A crank lifts and lowers a robot's tray. The control must know when the crank is home and when the tray is fully tipped. Two fixed optical slot switches read this small marker, which turns with the crank at 60 rpm.

Datum: the crank's axis and its rear face. The marker points at right angles to the crank's arm.

- Crank: two M3 threads, 13 mm out along the marker and 4.5 mm to either side.
- An 18 mm spacer surrounds the shaft behind the crank.
- Switches: a 5 mm slot, centred 0.75 mm behind the rear face. It is open toward the axis and ends at a radius of 60 mm. The beam is near 54 mm.
- Fixed screw heads begin 3.7 mm behind the rear face, about 32 mm from the axis.
- Home must be read within 2°.
- 1,000 a year.

The width of the marker at the beam sets how closely home is read. I make the tip 3 mm wide: 1.5 mm either side at a radius of 54 mm is 1.6°, inside the 2° allowed. That holds only if the tip stands square to the arm. The screw holes leave 0.2 mm of play round each screw, and the screws are only 9 mm apart, so the tip can sit 1.8 mm off at the beam: 3.3 mm in all, or 3.5°, which is too much. A jig must therefore hold the tip within 0.2 mm of its true place at the beam while the screws are tightened; home is then read within 1.8°.

It is a flat blank, laser-cut from 1.5 mm steel and zinc plated, with no folds. At that thickness it lies centred in the slot, with 1.75 mm free on each side. It also passes the fixed screw heads with 2.2 mm to spare.

The tip ends at 57 mm, past the beam and 3 mm short of the slot's end. It keeps its narrow width from 47 mm outward, then widens to 20 mm at the foot, where two 3.4 mm holes take the M3 screws. Once tight, the two screws also stop it from turning on the crank. The foot begins 9.5 mm from the axis, 0.5 mm clear of the spacer.

CAD program (FreeCAD, mm):

```python
"""The marker. The crank's axis is at x = y = 0 and the tip points to +y; the face at z = FLAG_T lies against the crank's rear face."""

import FreeCAD as App
import Part
from FreeCAD import Vector

SPACER_D = 18
FLAG_T, FLAG_R, FLAG_W, FLAG_SCREWS = 1.5, 57, 3, [(x, 13) for x in (-4.5, 4.5)]  # half the tip's width is 1.6 degrees at the beam
CLEAR = {3: 3.4, 4: 4.5, 5: 5.5, 6: 6.6}

half = [(10, SPACER_D / 2 + 0.5), (10, 17), (FLAG_W / 2, FLAG_R - 10), (FLAG_W / 2, FLAG_R)]
outline = [Vector(x, y, 0) for x, y in half + [(-x, y) for x, y in reversed(half)]]
flag = Part.Face(Part.makePolygon(outline + outline[:1])).extrude(Vector(0, 0, FLAG_T))
flag = flag.makeFillet(1, [e for e in flag.Edges if e.BoundBox.ZLength > FLAG_T / 2])
for x, y in FLAG_SCREWS:
    flag = flag.cut(Part.makeCylinder(CLEAR[3] / 2, FLAG_T + 2, Vector(x, y, -1)))

result = flag
Part.show(result)
```
